- Closes the bottom of a chiller's round, open bath and carries its 540 N of liquid.
- Datum: tank axis, this part's upper face; x right, y rear, in mm.
- Tank wall above: 304 steel, 510 inside, 1.2 thick.
- Two 304 pipes start flush with the upper face and lead down: 25 outside at (-85,35), 19 at (-205,-110).
- Two 304 sleeves, 22.2 outside, pass through at (-232.3,-41.7) and (-165.6,57.6).
- Two sensor sockets, 28 outside and 19.1 bore, sit against the underside at (215,-80) and (-200,115). A 17 mm float must pass up through one.
- Four insulators with M6 threads, 10 deep, support it at (±140,±145).
- Glycol-water or ethanol, -30 to 35 °C; no leaks.
- 500 a year.

Every joint in this plate has to hold cold alcohol, so I make it of 304, like the wall and pipes, and TIG-weld them all. It is a flat disc of 2 mm sheet, laser-cut and passivated after welding.

Its diameter is 512.4 mm, the outside of the wall, so the main seam can be welded from outside. Pipe and sleeve holes are only 0.15 mm over size, because a wide gap in thin sheet burns away under the arc. The sensor holes are 19.25 mm: the float passes with 1.1 mm to spare on each side.

There are no holes at the feet. M6 studs are welded to the underside instead, which saves four places that could leak.

As a beam across the two rows of feet, 290 mm apart, the plate sees an average of 540 x 290 / 8 / (512 x 2² / 6) = 57 MPa, against about 200 that 304 can bear.

The model, in FreeCAD:

```python
"""Tank floor."""

import math

import FreeCAD as App
import Part
from FreeCAD import Vector

SHEET = 1.2
TANK_Y = -15
TANK_R = 255
FLOOR_T = 2
WELD_PLAY = 0.15
COIL_R = 222
COIL_START = 210
LOWER_TURNS = 4
UPPER_TURNS = 3.75
COIL_BEND = 40
COIL_LEAD = 40
COIL_INWARD = 60
SLEEVE_D = 22.2
G_DRILL = 19.1
PIPE_D = 19
SUCTION_D = 25
SUCTION = Vector(-85, 20, 0)
DRAIN = Vector(-205, -125, 0)
PROBE = Vector(215, -95, 0)
LEVEL = Vector(-200, 100, 0)


def polar(r, angle):
    return Vector(r * math.cos(math.radians(angle)), r * math.sin(math.radians(angle)), 0)


def on_tank(r, angle):
    return polar(r, angle) + Vector(0, TANK_Y, 0)


COIL_END = COIL_START + 360 * (LOWER_TURNS + UPPER_TURNS)
COIL_FOOT = on_tank(COIL_R, COIL_START)
COIL_HEAD = on_tank(COIL_R, COIL_END)
BEND_TANGENT = COIL_BEND * math.tan(math.radians(COIL_INWARD / 2))
COIL_KNEE = COIL_HEAD + polar(COIL_LEAD + BEND_TANGENT, COIL_END + 90)
INLET_TAIL = COIL_FOOT + polar(COIL_LEAD + COIL_BEND, COIL_START - 90)
OUTLET_TAIL = COIL_KNEE + polar(COIL_LEAD + COIL_BEND + BEND_TANGENT, COIL_END + 90 + COIL_INWARD)
FLOOR_HOLES = [
    (SUCTION, SUCTION_D),
    (DRAIN, PIPE_D),
    (INLET_TAIL, SLEEVE_D),
    (OUTLET_TAIL, SLEEVE_D),
    (PROBE, G_DRILL),
    (LEVEL, G_DRILL),
]

floor = Part.makeCylinder(TANK_R + SHEET, FLOOR_T, Vector(0, 0, -FLOOR_T))
holes = [
    Part.makeCylinder((d + WELD_PLAY) / 2, FLOOR_T, point - Vector(0, TANK_Y, FLOOR_T))
    for point, d in FLOOR_HOLES
]

result = floor.cut(holes)
Part.show(result)
```
